- Job: a standoff that holds the equipment plate of a machine's electrical cabinet clear of the wall opposite the cabinet's door. Six of them share one plate.
- Datum: the inner face of the wall, which is upright 2 mm steel sheet. The wall may have one hole for each post.
- The plate's back lies 20 mm from this face and parallel to it. The plate is 3 mm steel.
- One M8 x 16 cap screw goes through the plate into each post, square to the wall. The plate is fitted and removed from its front only, so nobody can hold a nut behind it.
- Load: allow 60 kg for the plate with its equipment, hanging upright. That is 98 N downward on each post.
- Environment: dry, ventilated cabinet in a workshop at about 20 C.
- The post stays in the cabinet for good.
- Number: 1,800 a year.

The post must hold a plate 20 mm off a thin wall and take its screw from the front. I turn it from S235, which welds readily to the sheet steel wall.

- The body is 20 mm long, which sets the gap directly. Its 30 mm diameter gives a broad shoulder on the 2 mm sheet, 8 mm wide round the hole.
- A spigot 13.9 mm in diameter and 2 mm long sits in a 14 mm hole in the wall. It places the post for welding, and ends flush with the wall's outside.
- The M8 thread runs right through. The screw passes 3 mm of plate and engages 13 mm, so its tip never meets the end of the thread.
- Strength is no issue. The load acts 21.5 mm from the wall: 98 x 21.5 = 2,100 N mm. Even if the spigot alone carried this, with its 8 mm bore, it would see 2,100 / 235 = 9 MPa.

The post is powder coated together with the cabinet after welding, with the thread masked.

The part in build123d (millimetres):

```python
"""Backplate post. z = 0 is the wall's inner face, and z points to the plate: in the cabinet it lies level."""

import math
from build123d import *

SHEET = 2  # the wall's thickness
CABINET_X = (430, 846)
BACKPLATE_X = 452
ADD = Mode.ADD


def outline(points):
    """A face from corners (u, v) or (u, v, radius)."""
    corners, edges = [], []
    for k, point in enumerate(points):
        here, r = Vector(*point[:2]), point[2] if len(point) > 2 else 0
        back, on = ((Vector(*points[j % len(points)][:2]) - here).normalized() for j in (k - 1, k + 1))
        half = math.radians(back.get_angle(on)) / 2
        reach = r / math.tan(half) if r else 0
        corners.append((here + back * reach, here + on * reach))
        if r:
            edges.append(Edge.make_three_point_arc(corners[-1][0], here + (back + on).normalized() * (r / math.sin(half) - r), corners[-1][1]))
    edges += [Edge.make_line(a[1], b[0]) for a, b in zip(corners, corners[1:] + corners[:1]) if (a[1] - b[0]).length > 1e-6]
    return Face(Wire.combine(edges)[0])


def turned(points, mode=ADD):
    """A profile (r, z) revolved about z."""
    revolve(Plane.XZ * outline(points), Axis.Z, mode=mode)


high = BACKPLATE_X - CABINET_X[0] - SHEET
with BuildPart() as post:
    turned([(4, -SHEET), (6.95, -SHEET), (6.95, 0), (15, 0), (15, high), (4, high)])

result = post.part
```
